Design the cover that stops a drive wheel from throwing mop water up into a vehicle's motors and cables.

Measure from the wheel's axle and from the outer face of the 6 mm plate that carries the drive. The wheel is 150 mm in diameter and 40 wide, with its middle 74 mm out from that face. The plate ends 105 mm above the axle. It has two 4.5 mm holes for M4 screws, 95 mm above the axle and 126 apart, centred 5.5 mm behind it. The screws enter from the motor side; the wheel side can't be reached with a spanner later.

Cross walls stand 80 mm ahead of and behind the middle of those holes; the front one is cut away for the wheel, up to 79 mm above the axle. The vehicle's side wall is 92 mm out, with a wheel arch up to 80 mm above the axle. Plate and wheel rock together by 1° against these walls, which shifts things at this height by 2 mm sideways. The cover carries no load. 200 a year.

Since plate and wheel rock together, a cover fixed to the plate keeps its distance from the tyre. That lets the roof sit low: 82 mm above the axle, 7 mm over the tread and just above the top of the side wall's arch.

With no load to carry, 1 mm DC01 is enough, laser-cut with one fold. The upright flange is 23 mm high and lies on the plate. The roof reaches out 87 mm, which leaves 5 mm to the side wall, or 3 when the plate rocks. It covers most of the tyre's width; a narrow slit stays open at the outside.

Its length of 150 mm leaves 5 mm to each cross wall. Two 5.4 mm holes in the flange take pressed-in M4 nuts, so the screws need no spanner on the wheel side. The coating is masked at the threads.

The model, in OpenSCAD:

```openscad
/*
Wheel guard. x = 0 is midway between the screws, y = 0 the plate's outer face, z = 0 the roof's underside, 82 above the axle.

GUARD_Z, GUARD_SCREW_Z and DRIVE_PLATE_TOP count from the floor, 75 below the axle.
*/

$fn = 96;
eps = 0.01;

END = 271.5;  // outer faces of the end bulkheads
WALL = 2;
CLINCH_4 = [5.4, 7.9, 2];  // M4 clinch nut: hole, body, height
DRIVE_WALL_X = 107.5;
DRIVE_BAY = END - WALL - DRIVE_WALL_X - WALL;
DRIVE_PLATE_TOP = 180;
GUARD_T = 1;
GUARD_W = 87;
GUARD_Z = 157;
GUARD_SCREW_Z = 170;
GUARD_PITCH = 126;

// Points of the bend's arc of radius r, from angle a to angle b.
function bend(r, c, a, b, n = $fn / 4) =
    [for (i = [0:n]) let (w = a + (b - a) * i / n) [c + r * cos(w), c + r * sin(w)]];

// Section of a bent sheet: an upright of height h and a leg of length w, the inside radius is t.
module bent(w, h, t) {
    polygon(concat(
        [[0, h]],
        bend(2 * t, 2 * t, 180, 270),
        [[w, 0], [w, t]],
        bend(t, 2 * t, 270, 180),
        [[t, h]]
    ));
}

module guard() {
    difference() {
        rotate([90, 0, 90])
            linear_extrude(height = DRIVE_BAY - 10, center = true)
                bent(GUARD_W, DRIVE_PLATE_TOP - GUARD_Z, GUARD_T);
        for (k = [-1, 1])
            translate([k * GUARD_PITCH / 2, -eps, GUARD_SCREW_Z - GUARD_Z])
                rotate([-90, 0, 0])
                    cylinder(d = CLINCH_4[0], h = GUARD_T + 2 * eps);
    }
}

guard();
```
